Please design the carrier for the gearmotor that swings a robot's two arms. Datum is the motor's axis, with z = 0 at the gearhead's face and the shaft pointing to +z.

- Gearhead: 28 mm pilot, 2 mm high; four M4 threads on a 35 mm circle at 65, 155, 245 and 335 degrees.
- Three tubular posts, 9.5 mm across, at a radius of 28 mm and 355, 115 and 175 degrees. They lead to a fixed plate at z = 23.3; M5 screws pass through them.
- That plate holds a bearing for the motor shaft's free end. The shaft must find its own centre there.
- A cross shaft lies 52.5 mm away at 290 degrees. On it, a gear's face turns at z = 9.7, and a spring of 31.5 mm radius lies just below. The motor must come out without disturbing that shaft.
- The pinion on the motor's shaft drives that gear. Its pitch radius is 13.1 mm, it measures 14.4 mm to the tips of its teeth, and it starts at z = 9.2.

The reaction torque reaches 20.7 N m. Dry, inside a closed bay. Four a year.

Torque goes from four motor screws to three posts, so the plate only needs to wrap round those points. It is milled from 6061, with the pilot's bore and all holes in one set-up to keep the motor square and centred.

It is 8.5 mm thick, which leaves 1.2 mm to the turning gear and 0.7 mm to the pinion. No screw head may stand up there, so the M4 heads sink 4.5 mm into counterbores and bear on 4 mm of metal.

The outline is a band with 7 mm radii round the posts and two of the motor screws. Towards the cross shaft it ends 19.2 mm from the motor's axis, 1.8 mm clear of the spring. The plate therefore doesn't enclose the shaft, and three screws free it with the motor.

The posts aren't evenly spaced, so they share the torque about their common centre, 9.3 mm from the motor's axis. The one at 355 degrees takes most: 20.7 x 0.03365 / 0.002091 = 333 N, where 0.002091 m² is the sum of the posts' squared distances from that centre. The pinion's teeth also push the shaft aside with 20.7 / (0.0131 x cos 20°) = 1.68 kN. If the outer bearing takes half of that, the same post carries about 710 N in all. The post holes are 5.5 mm for M5. That play lets the motor shaft settle in its outer bearing before the screws are tightened. From then on friction holds the plate. It needs 710 / 0.15 = 4.7 kN of clamp at a post, and an M5 screw of class 8.8 gives about 5.5 kN at 5.5 N m.

CAD program (build123d, mm):

```python
"""Motor plate. Carries the flipper motor. It stops short of the cross shaft, so that plate and motor come off after three screws.

The origin lies on the cross shaft's axis, with the motor's axis 52.5 mm away at 110 degrees; z = 0 is at the gearhead's face."""

import math
from build123d import *

CLEAR = {3: 3.4, 4: 4.5, 5: 5.5, 6: 6.6}
COUNTERBORE = {4: 8, 5: 9.5}
FLIPPER_GEARS = (1.25, 21, 63)
FLIPPER_MOTOR_ANGLE = 110
GEARHEAD_PILOT = 28
GEARHEAD_PCD = 35
CASE_FLOOR = 8.5
PLATE_GRIP = {4: 4, 5: 3}  # under the sunk heads, by thread size
POST_R = 28  # from the flipper motor
POST_ANGLES = (355, 115, 175)
LUG_R = 7


def polar(radius, angle):
    return radius * math.cos(math.radians(angle)), radius * math.sin(math.radians(angle))


def bolt_circle(diameter, count=4, start=45, centre=(0, 0)):
    return [(centre[0] + x, centre[1] + y) for x, y in (polar(diameter / 2, start + 360 * k / count) for k in range(count))]


def around(centre, offsets):
    return [(centre[0] + x, centre[1] + y) for x, y in offsets]


FLIPPER_MOTOR = polar(FLIPPER_GEARS[0] * sum(FLIPPER_GEARS[1:]) / 2, FLIPPER_MOTOR_ANGLE)
FLIPPER_MOTOR_TURN = FLIPPER_MOTOR_ANGLE - 90
FLIPPER_MOTOR_SCREWS = bolt_circle(GEARHEAD_PCD, 4, 45 + FLIPPER_MOTOR_TURN, FLIPPER_MOTOR)
POSTS = around(FLIPPER_MOTOR, [polar(POST_R, a) for a in POST_ANGLES])


def wrapped(*circles):
    """The outline of a band drawn counterclockwise round circles (centre, radius)."""
    runs = []
    for (a, ra), (b, rb) in zip(circles, circles[1:] + circles[:1]):
        way = math.degrees(math.atan2(b[1] - a[1], b[0] - a[0]) - math.acos((ra - rb) / math.dist(a, b)))
        runs.append((Vector(a) + Vector(polar(ra, way)), Vector(b) + Vector(polar(rb, way))))
    with BuildSketch() as outline:
        with BuildLine():
            for (start, end), (following, _) in zip(runs, runs[1:] + runs[:1]):
                Line(start, end)
                TangentArc(end, following, tangent=end - start)
        make_face()
    return outline.sketch


def holes(points, diameter, plane=Plane.XY, depth=None):
    with Locations([plane.location * Pos(*p) for p in points]):
        Hole(diameter / 2, depth)


def counterbored(points, size, top, floor):
    """Holes for socket head screws whose heads stand on a floor."""
    with Locations([(*p, top) for p in points]):
        CounterBoreHole(CLEAR[size] / 2, COUNTERBORE[size] / 2, top - floor)


with BuildPart() as plate:
    extrude(wrapped(*((p, LUG_R) for p in (POSTS[0], FLIPPER_MOTOR_SCREWS[0], *POSTS[1:], FLIPPER_MOTOR_SCREWS[2]))), amount=CASE_FLOOR)
    holes([FLIPPER_MOTOR], GEARHEAD_PILOT)
    counterbored(FLIPPER_MOTOR_SCREWS, 4, CASE_FLOOR, PLATE_GRIP[4])
    holes(POSTS, CLEAR[5])  # the play lets the motor's shaft centre itself in its outer bearing

result = plate.part
```
